In a cart's tower, one plate carries both the steering head and the electronics. It lies on four slotted rails, each 40 mm wide. Measured from the tower's front and centre line, the cross rails are centred at 20 and 415 mm and the side rails 130 either side. Corner posts, quarter rounds of 40 mm, stand through the plate's corners. The steering housing, 52 mm in diameter, passes through at 220, with a flange below that has six M6 threads on an 88 mm circle. A steering motor, 42.3 mm square, passes at 324.4 and shifts 3 mm either way lengthwise; its bracket hangs below on four M4 screws. An M20 cable gland sits at 370, 55 to the near side. Boards and small units stand on top. A wheel hitting an edge brings 1,400 N lengthwise, 185 mm below the plate. One is built a year.

The knock sets the thickness. It twists the plate with about 262 Nm round the housing. Spanning 355 mm between the cross rails, the plate carries some 96 Nm at the flange's edge. Over 220 mm of width and 5 mm of thickness that is 105 MPa on average. Close to the flange I estimate 190, still to be tested, and 6061-T6 yields at about 275.

The outline is laser cut, 2 mm inside the tower's faces, with corners notched 0.5 mm clear of the posts. Eight 6.6 mm holes fix it to the rails all round, so the load leaves on four sides.

The housing gets a 52.3 mm hole with six 6.6 mm holes round it. The motor's window is 54 x 47 mm, which leaves room for its shift. A 20.5 mm hole takes the gland. Brackets, units and the feet under the boards screw straight into the plate: five M3 and fourteen M4 threads, tapped after cutting, so no nuts are needed underneath.

CAD program (OpenSCAD, mm):

```openscad
// Shelf.

$fn = 96;

GRID = 40;
HALF = GRID / 2;
CLEAR_6 = 6.6;
WIDTH = 300;
TOWER = 435;
OUT_Y = WIDTH / 2;
IN_Y = OUT_Y - GRID;
RAIL_Y = OUT_Y - HALF;
REAR_POST_X = TOWER - GRID;
DRIVE_X = 220;
SHELF_T = 5;
HEAD_D = 52;
HEAD_CIRCLE = 88;
HEAD_SCREWS = 6;
BELT_CENTRES = 104.4;
MOTOR_X = DRIVE_X + BELT_CENTRES;
MOTOR_WINDOW = [54, 47];
CRADLE_SCREWS = [15, 48];
BRIDGE_SCREW = 47;
SHELF_INSET = 2;
POST_GAP = 0.5;
GLAND_AT = [370, -55];
GLAND_M = 20;
SIDES = [-1, 1];
SHELF_SIDE_SCREWS = [for (side = SIDES, x = [95, 340]) [x, side * RAIL_Y]];
SHELF_END_Y = 55;
SHELF_FRONT_SCREWS = [for (side = SIDES) [HALF, side * SHELF_END_Y]];
SHELF_REAR_SCREWS = [for (side = SIDES) [TOWER - HALF, side * SHELF_END_Y]];
CARRIER_FEET = [[77, -119], [120, -119], [214, -119], [162, 5], [30, 80]];
CONVERTER_AT = [281, -93];
CONVERTER_EARS = 38;
CONTACTOR_AT = [275, 82];
FUSE_AT = [372, 8];
BLOCK_AT = [362, 80];
UNIT_EARS = 22;

HEAD_HOLES = [for (k = [0 : HEAD_SCREWS - 1])
    HEAD_CIRCLE / 2 * [cos(360 * k / HEAD_SCREWS), sin(360 * k / HEAD_SCREWS)]];
CRADLE_HOLES = [for (i = SIDES, j = SIDES) [i * CRADLE_SCREWS[0], j * CRADLE_SCREWS[1]]];
UNIT_SCREWS = concat(
    [for (side = SIDES) CONVERTER_AT + [0, side * CONVERTER_EARS]],
    [for (at = [CONTACTOR_AT, FUSE_AT, BLOCK_AT], side = SIDES) at + [0, side * UNIT_EARS]]
);
BRIDGE_SCREWS = [for (side = SIDES) [DRIVE_X, side * BRIDGE_SCREW]];

module holes(places, d) {
    for (p = places) translate(p) circle(d = d);
}

module outline() {
    front = GRID + POST_GAP;
    rear = REAR_POST_X - POST_GAP;
    side = OUT_Y - SHELF_INSET;
    post = IN_Y - POST_GAP;

    // outer corners rounded by 2, the corners at the posts by 1
    offset(r = -1) offset(delta = 1)
        offset(r = 2) offset(delta = -2)
            union() {
                translate([SHELF_INSET, -post])
                    square([TOWER - 2 * SHELF_INSET, 2 * post]);
                translate([front, -side])
                    square([rear - front, 2 * side]);
            }
}

module shelf_blank() {
    difference() {
        outline();
        holes(concat(SHELF_SIDE_SCREWS, SHELF_FRONT_SCREWS, SHELF_REAR_SCREWS), CLEAR_6);
        translate([DRIVE_X, 0]) {
            holes(HEAD_HOLES, CLEAR_6);
            circle(d = HEAD_D + 0.3);
        }
        translate([MOTOR_X, 0])
            offset(r = 4) square(MOTOR_WINDOW - [8, 8], center = true);
        translate(GLAND_AT) circle(d = GLAND_M + 0.5);
    }
}

module shelf_taps() {
    holes(CARRIER_FEET, 3);
    holes(concat(UNIT_SCREWS, BRIDGE_SCREWS), 4);
    translate([MOTOR_X, 0]) holes(CRADLE_HOLES, 4);
}

linear_extrude(SHELF_T)
    difference() {
        shelf_blank();
        shelf_taps();
    }
```
